A toy robot of about 350 g stands on two stiff legs that click at the hips. This is the body-side half of the right leg.

Datum: hip axis, 67.5 mm above the floor; distances run from the leg's seam toward the body, whose middle is at 30 mm.

- Body wall: 17.7 to 19.7 mm, bore 13.3 mm. Inner wall: 26.8 to 28.3 mm, bore 8.3 mm. Both open in halves, so the leg is laid in.
- A 4.6 mm wide sprung nose presses from the front at 23.2 mm. It needs V notches 0.45 mm deep at 9.8 mm radius, every 20 degrees, one at upright.
- Outer half: 5.6 mm dowels at 24 mm behind and 26 mm ahead, both 9.5 mm up, and on the centre line 42 mm up; a 9.1 mm dowel at the hip.
- The sole must reach 25 mm ahead and behind.
- Pulls of 70 N; drops.

Since the body closes round the hip, the whole bearing can be moulded in one with this half. From the leg inward come a 13 mm journal, a notched wheel and an 8 mm journal. The wheel, 19.6 mm across behind a 13.3 mm bore, also keeps the leg in, so no separate flange is needed. The two journals, almost 9 mm apart, resist sideways pulls; the inner one is the place to test first.

The wheel is 6 mm wide, so the nose stays on its notches, and it is cored between rim and journal against sink. Two side cores free its underside; the rest pulls straight off the seam.

The leg is a hollow ABS shell, 1.8 mm thick, with sockets for the outer half's dowels, and is welded to it. Six ribs tie the journal's root to the hip barrel. The boot's sole reaches about 36 mm back and 39 mm ahead, well past the 25 asked.

CAD program (build123d, mm):

```python
"""Right leg inner. The origin lies in the seam, on the floor 67.5 mm below the hip axis; X points forward and Y up.
The half is drawn toward +Z and mirrored at the end, so the body lies toward -Z."""

import math
from bisect import bisect
from functools import cache
from itertools import accumulate
from build123d import *

WALL = 2.0
LIMB_WALL = 1.8
SHELL_DRAFT, DRAFT, PIN_DRAFT = 1.5, 0.7, 0.55
LEAD_IN = 0.5
FAR = 45  # above every shell
HIP_H, LEG_X = 67.5, 30
DOWEL_D, DOWEL_WALL, DOWEL_L = 3.8, 0.9, 2.5  # hollow
CROTCH_HALF_W = 12.3
CLICK_DEPTH = 0.45
CLICK_PITCH = 20
CLICK_FLANK = 55
HIP_JOURNALS = (6.5, 4)
HIP_BORE = 4.6
HIP_WHEEL_R = 9.8
HIP_WHEEL_W = 6
HIP_RIB = (1.7, 3.2)
BOOT = ((-1.5, -34.6, 38.2, 23.9, 3.2), (3, -35.7, 39.4, 24.9, 3.2), (11, -35.7, 39.3, 24.7, 3.1), (17, -35.3, 38.5, 23.8, 3), (22, -32, 36.3, 22.3, 2.9),
        (27, -25, 31.8, 19.6, 2.8), (31, -17, 24.5, 15.4, 2.6), (33.3, -8, 14, 9, 2.4))
SHIN = ((18, -34.2, 18, 21.3, 2.8), (24, -32.8, 19.3, 21.1, 2.8), (30, -29.4, 19.8, 20.4, 2.8), (37, -24.8, 19.6, 19.2, 2.8), (46, -19, 18.7, 17.2, 2.9),
        (53, -15.3, 17.3, 14.7, 2.9), (58, -12.8, 14.5, 12, 2.9), (61.5, -10.5, 10.5, 8.5, 2.8))
KNEE = ((36, 6, 18, 6, 3.5), (39, 3, 22, 10.5, 4), (46, 0, 21.3, 14.3, 4), (53, 1, 19.4, 12, 4), (58, 3, 17.4, 9, 4), (60, 6, 14.3, 6.5, 3.5))
HIP_R, HIP_OUT, HIP_IN, HIP_DISC_R, SCOOP = 14.3, 13.6, 17.4, 8, ((14.3, 9), (23.5, 20))
HIP_END = ((0, -9), (HIP_R + 0.25, -9), (HIP_R - 0.25, 10, 7), (HIP_DISC_R + 2, HIP_OUT - 0.05, 2.5), (0, HIP_OUT))
SOLE_BAND, BOOT_RELIEF = ((-45, -5), (45, -5), (45, 12.8), (33, 12.5), (21, 9), (-16, 8.6), (-25, 19.2), (-45, 19.6)), 0.9
TOE_CAP = (10, 28, 11.5, 8.5)  # from, to, and its half width there
HEEL_PAD = (18.5, 29.5, 13.5, 9.5)
KNEE_TAB = (30, 39.5, 6.5, 8)
CALF_HOLLOW = ((-30, 34.5), (-16.6, 45, 8), (-9, 60), (-30, 60))
KNEE_BADGE_H, KNEE_BADGE_R = 49.8, 6.2
CALF_RIBS, CALF_RIB_R, CALF_HALF_W, CALF_FROM, CALF_TO = 5, 2.1, 6.8, (-19.8, 44), (-14, 57.8)
ANKLE_AT, ANKLE_R, ANKLE_OUT, ANKLE_IN, ANKLE_TILT, ANKLE_DISC_R = (-4.2, 22.2), 12.4, 27.4, 25.7, 7, 7.2
LEG_DOWELS, LEG_DOWEL_D = ((-24, 9.5), (26, 9.5), (0, 42)), 5.6
HIP_WHEEL_FACE, HIP_JOURNAL_END = LEG_X - CROTCH_HALF_W + WALL + 0.25, LEG_X - HIP_RIB[0] + 0.8
ABOVE = Solid.make_box(400, 400, 100, Plane((-200, -200, 0)))


def tan(degrees):
    return math.tan(math.radians(degrees))


def polar(r, degrees, about=(0, 0)):
    return about[0] + r * math.cos(math.radians(degrees)), about[1] + r * math.sin(math.radians(degrees))


def rect(x0, x1, y0, y1, r=0):
    return (x0, y0, r), (x1, y0, r), (x1, y1, r), (x0, y1, r)


def both(half):
    """An outline from its right half."""
    half = [p for p in half if p[0]]
    return *half, *((-p[0], *p[1:]) for p in half[::-1])


def turns(points):
    """Each corner (x, y, radius) of an outline, with the ways to its neighbours."""
    spots = [Vector(*p[:2]) for p in points]
    for k, p in enumerate(points):
        yield spots[k], (spots[k - 1] - spots[k]).normalized(), (spots[(k + 1) % len(spots)] - spots[k]).normalized(), p[2] if len(p) > 2 else 0


def inset(points, by):
    """The outline drawn in all round."""
    hand = math.copysign(1, sum(a[0] * b[1] - a[1] * b[0] for a, b in zip(points, (*points[1:], points[0]))))
    out = []
    for spot, back, on, r in turns(points):
        a, b = Vector(back.Y, -back.X) * hand, Vector(-on.Y, on.X) * hand
        moved = spot + (a + b) * (by / (1 + a.dot(b)))
        out.append((moved.X, moved.Y, r and max(r - by * math.copysign(1, on.cross(back).Z * hand), 0.2)))
    return out


def outline(points, z=0):
    """A closed wire through corners (x, y) or (x, y, radius)."""
    ends, edges = [], []
    for spot, back, on, r in turns(points):
        spot, half = spot + Vector(0, 0, z), math.radians(back.get_angle(on)) / 2
        a, b = (spot + way * (r / math.tan(half)) for way in (back, on))
        ends.append((a, b, r and Edge.make_three_point_arc(a, spot + (back + on).normalized() * (r / math.sin(half) - r), b)))
    for (_, b, arc), (a, _, _) in zip(ends, (*ends[1:], ends[0])):
        edges += [arc, Edge.make_line(b, a)] if arc else [Edge.make_line(b, a)]
    return Wire(edges)


def prism(points, z0, z1, draft=DRAFT):
    """The outline at z0, narrowing by its draft toward z1 (widening, if that is negative)."""
    if not draft:
        return Solid.extrude(Face(outline(points, z0)), (0, 0, z1 - z0))
    return Solid.make_loft([outline(points, z0), outline(inset(points, abs(z1 - z0) * tan(draft)), z1)], ruled=True)


def frontal(points, x0, x1):
    """An outline (y, z) drawn out from x0 to x1."""
    return Plane.YZ * prism(points, x0, x1, 0)


def turned(profile):
    """A body of revolution about Z from corners (radius, z) or (radius, z, corner radius)."""
    return Solid.revolve(Plane.XZ * Face(outline(profile)), 360, Axis.Z)


def peg(at, d, z0, z1, draft=DRAFT):
    """A round peg, d across at z0."""
    return Pos(*at[:2]) * turned(((0, z0), (d / 2, z0), (d / 2 - abs(z1 - z0) * tan(draft), z1), (0, z1)))


def hollowed(profile, wall):
    """The profile of a body of revolution, less its wall; it starts and ends on the axis."""
    inner = inset(both(profile), wall)[:len(profile) - 2]
    return (0, profile[0][1] + math.copysign(wall, profile[-1][1] - profile[0][1])), *inner, (0, profile[-1][1] - math.copysign(wall, profile[-1][1] - profile[0][1]))


def drum(r, h, edge, wall=0, foot=0):
    """A barrel that stands on the parting plane, with a round edge."""
    top = r - wall - h * tan(SHELL_DRAFT)
    return turned(((0, -foot), (r - wall, -foot), (top, h - wall, max(edge - wall, 0.4)), (0, h - wall)))


def even(rows, count=18):
    """Rows at even steps, on curves that pass through the given ones and never overshoot them."""
    steps = [math.hypot(b[0] - a[0], max(abs(v - u) for u, v in zip(a[1:4], b[1:4]))) for a, b in zip(rows, rows[1:])]
    rates = [[(v - u) / h for u, v in zip(a, b)] for a, b, h in zip(rows, rows[1:], steps)]
    slopes = [rates[0], *([2 * p * q / (p + q) if p * q > 0 else 0 for p, q in zip(a, b)] for a, b in zip(rates, rates[1:])), rates[-1]]
    out, count = [], min(count, 2 * len(rows) - 1)
    for i in range(count):
        s, k = i * sum(steps) / (count - 1), 0
        while k < len(steps) - 1 and s > steps[k]:
            s, k = s - steps[k], k + 1
        t, h = s / steps[k], steps[k]
        out.append([(1 + 2 * t) * (1 - t) ** 2 * a + t * (1 - t) ** 2 * h * p + t * t * (3 - 2 * t) * b + t * t * (t - 1) * h * q
                    for a, b, p, q in zip(rows[k], rows[k + 1], slopes[k], slopes[k + 1])])
    return out


def laid(rows, wall):
    """Even rows of the surface that lies one wall inside, each with the slope that gives its draft."""
    rows, out = even(rows), []
    for k, (y, x0, x1, depth, n) in enumerate(rows):
        a, b = rows[max(k - 1, 0)], rows[min(k + 1, len(rows) - 1)]
        tilts = [math.atan2(grows, b[0] - a[0]) for grows in (a[1] - b[1], b[2] - a[2], b[3] - a[3])]
        shift = wall * math.sin(sum(tilts) / 3)
        left, right, top = ((wall - shift * math.sin(t)) / math.cos(t) for t in tilts)
        out.append((y + shift, x0 + left, x1 - right, depth - top, n, tan(SHELL_DRAFT) * min(1 / math.cos(max(map(abs, tilts[:2]))), 4)))
    return out


def arch(y, x0, x1, depth, n, slope, foot):
    """A section at y, from x0 over to x1. n: 2 is an ellipse, 3 full, 5 nearly square."""
    middle, half, high = (x0 + x1) / 2, (x1 - x0) / 2 + slope * foot, depth + foot
    lean, angles = slope * high, [k * math.pi / 400 for k in range(401)]
    rise = [math.sin(t) ** (2 / n) if 0 < k < 400 else 0 for k, t in enumerate(angles)]
    fine = [(middle + (half - lean * r) * math.copysign(abs(math.cos(t)) ** (2 / n), math.cos(t)), y, high * r - foot) for t, r in zip(angles, rise)]
    run = [0, *accumulate(math.dist(a, b) for a, b in zip(fine, fine[1:]))]
    spots = [(bisect(run, s := run[-1] * k / 14) - 1, s) for k in range(1, 14)]
    points = [fine[0], *([a + (b - a) * (s - run[i]) / (run[i + 1] - run[i]) for a, b in zip(fine[i], fine[i + 1])] for i, s in spots), fine[-1]]
    ways = [Vector(-lean, 0, way * high).normalized() * (run[-1] / 14) for way in (1, -1)]
    return Wire([Edge.make_spline([Vector(*p) for p in points], ways, parameters=list(range(15)), scale=False), Edge.make_line(fine[-1], fine[0])])


@cache
def hull(rows, wall=0, foot=0):
    """A sculpted half body along Y through rows (y, x0, x1, depth, fullness). With wall: what lies so far inside; foot: how far it passes the parting plane."""
    return Solid.make_loft([arch(*row, foot) for row in laid(rows, wall)])


def standing(body, foot):
    """What of a body lies above the parting plane, or its foot."""
    return body & Pos(0, 0, -foot) * ABOVE


def clicks(wheel_r, start, end, seated):
    """The notches of a click wheel. One lies under the leaf at the limb's angle seated."""
    half = CLICK_DEPTH / tan(CLICK_FLANK)
    middle = ((wheel_r - CLICK_DEPTH, 0), (wheel_r + CLICK_DEPTH, -2 * half), (wheel_r + CLICK_DEPTH, 2 * half))
    notch = prism(inset(middle, (end - start) / 2 * tan(PIN_DRAFT)), start, end, -PIN_DRAFT)
    return [Rot(0, 0, k * CLICK_PITCH - seated) * notch for k in range(360 // CLICK_PITCH)]


def slotted_disc(r, slot_angle):
    """The ring groove and slot of an imitation screw head, to be sunk into a face at Z = 0."""
    with BuildPart() as grooves:
        add(turned(((r - 0.4, -0.6), (r + 0.4, -0.6), (r + 1.3, 1), (r - 1.3, 1))))
        add(Rot(0, 0, slot_angle) * prism(rect(-r + 0.2, r - 0.2, -0.45, 0.45), -0.5, 0.9, -15))
    return grooves.part


def dowel(at, inner, d=DOWEL_D):
    """A tube that is cored to the wall and locates two halves: the outer half's passes the seam and enters the inner half's. Both have lead-ins."""
    grows = FAR * tan(DRAFT)
    if inner:
        r = d / 2 + 0.05
        return Pos(*at) * turned(((r + 0.3, 0), (r + DOWEL_WALL, 0), (r + DOWEL_WALL + grows, FAR), (r - grows, FAR), (r, 0.4)))
    r, less = d / 2, DOWEL_L * tan(DRAFT)
    return Pos(*at) * turned(((r - DOWEL_WALL, -DOWEL_L), (r - 0.35, -DOWEL_L), (r - less, LEAD_IN - DOWEL_L), (r, 0), (r + 0.1, 0), (r + 0.1 + grows, FAR), (r - DOWEL_WALL - less - grows, FAR)))


def hub(journal_r, barrel_r, top):
    """Inside a barrel the journal runs on to the seam, and six ribs tie it to the wall."""
    return [peg((0, 0), 2 * journal_r - 1, 0, top, -1), *(Rot(0, 0, 30 + 60 * k) * prism(rect(journal_r - 1, barrel_r, -0.5, 0.5), 0.3, top, -DRAFT) for k in range(6))]


def hub_bore(r, end):
    """The bore of a journal, which takes the outer half's dowel."""
    return turned(((0, 0), (r + 0.3, 0), (r, 0.4), (r - end * tan(DRAFT), end), (0, end)))


def ankle_at(inner):
    return Pos(*ANKLE_AT, ANKLE_IN if inner else ANKLE_OUT) * Rot(-ANKLE_TILT, 0, 0)


def sole(wall=0):
    """All above the sole, which rises from the seam by its draft."""
    return prism(rect(-60, 60, wall - 3 * tan(0.6), 100), -3, FAR, 0.6)


def leg_form(inner, wall=0, foot=0):
    with BuildPart() as form:
        add([hull(SHIN, wall, foot), hull(KNEE, wall, foot)])
        # The hollow of the calf, and the pad in it that carries the ribs
        add(prism(inset(CALF_HOLLOW, -wall), -foot - 0.5, FAR / 2, -1), mode=Mode.SUBTRACT)
        pad = (CALF_FROM, (CALF_TO[0] + 2.5, CALF_TO[1] + 6), (CALF_TO[0] + 10, CALF_TO[1] + 2), (CALF_FROM[0] + 9, CALF_FROM[1] - 3))
        add(prism(inset(pad, wall), -foot, CALF_HALF_W - 0.2 - wall, 1))
        if not inner:
            (r0, z0), (r1, z1) = SCOOP
            add(Pos(0, HIP_H, -1.5 * wall) * turned(((0, z0), (r0 - 1, z0 - 1.2), (r1, z1), (0, z1))), mode=Mode.SUBTRACT)
        add(hull(BOOT, wall, foot) & sole(wall))
        add(Pos(0, HIP_H) * (drum(HIP_R, HIP_IN, 1.6, wall, foot) if inner else standing(turned(hollowed(HIP_END, wall)), foot)))
        with BuildPart() as ankle:
            add(peg(ANKLE_AT, 2 * (ANKLE_R + 0.5 - wall), 12, FAR, 2))
            split(bisect_by=Plane(ankle_at(inner)).offset(-wall), keep=Keep.BOTTOM)
            fillet(ankle.faces().sort_by(Axis.Z)[-1].edges(), max(2.2 - wall, 0.4))
    return form.part


def hip_journal():
    """From the barrel inward: outer journal, a click wheel that is also the retaining flange, inner journal."""
    (outer, inner), r, face = HIP_JOURNALS, HIP_WHEEL_R, HIP_WHEEL_FACE
    start, top, end = HIP_IN - 1, face + HIP_WHEEL_W, HIP_JOURNAL_END
    with BuildPart() as journal:
        add(turned(((0, start), (outer + 2, start), (outer + 2, HIP_IN), (outer, HIP_IN, 0.6), (outer, face), (r - LEAD_IN, face), (r, face + LEAD_IN),
                    (r - 0.07, top - 0.4), (r - 0.5, top), (r - 2.1, top), (r - 2.3, face + WALL, 0.5), (inner + 0.06, face + WALL, 0.5), (inner - 0.03, end - 0.4), (inner - 0.4, end),
                    (inner - 1.75, end), (inner - 1.6, face), (0, face))))
        add(clicks(r, face + LEAD_IN, top + 0.1, 0), mode=Mode.SUBTRACT)
    return journal.part


@cache
def leg(inner):
    tubes = [dowel(at, inner, LEG_DOWEL_D) for at in LEG_DOWELS] + ([] if inner else [dowel((0, HIP_H), inner, 2 * HIP_BORE - 0.1)])
    ribs = [Pos(0, HIP_H) * piece for piece in hub(HIP_JOURNALS[0], HIP_R, HIP_IN)] if inner else []
    patch = lambda y0, y1, w0, w1: ((y0, -1), (y1, -1), (y1, w1, 2), (y0, w0))
    calf = [[a + (b - a) * k / (CALF_RIBS - 1) for a, b in zip(CALF_FROM, CALF_TO)] for k in range(CALF_RIBS)]
    badge = [(KNEE_BADGE_H + u, max(v, 0) - (v < 0.1)) for u, v in (polar(KNEE_BADGE_R, angle) for angle in (0, 50, 130, 180))]
    with BuildPart() as half:
        add(leg_form(inner))
        add(hull(BOOT, -BOOT_RELIEF) & ((prism(SOLE_BAND, -1, FAR, 0) + frontal(patch(*TOE_CAP), 20, FAR)) & sole()))
        add(hull(SHIN, -BOOT_RELIEF) & frontal(patch(*HEEL_PAD), -FAR, -20))
        add(hull(SHIN, -1.6 * BOOT_RELIEF) & frontal(patch(*KNEE_TAB), 15, FAR))
        add(hull(KNEE, -0.5) & frontal(badge, 15, FAR))
        add([Pos(*at) * drum(CALF_RIB_R, CALF_HALF_W, 0.8) for at in calf])
        if not inner:
            add([ankle_at(inner) * slotted_disc(ANKLE_DISC_R, 55), Pos(0, HIP_H, HIP_OUT) * slotted_disc(HIP_DISC_R, -50)], mode=Mode.SUBTRACT)
        add(leg_form(inner, LIMB_WALL, 1).cut(*tubes, *ribs), mode=Mode.SUBTRACT)
        if inner:
            add(Pos(0, HIP_H) * hip_journal())
            add(Pos(0, HIP_H) * hub_bore(HIP_BORE, HIP_WHEEL_FACE), mode=Mode.SUBTRACT)
        else:
            add([tube - ABOVE for tube in tubes])
    return half.part


half = leg(True)

with BuildPart() as other:
    add(half.mirror(Plane.XY))

result = other.part
```
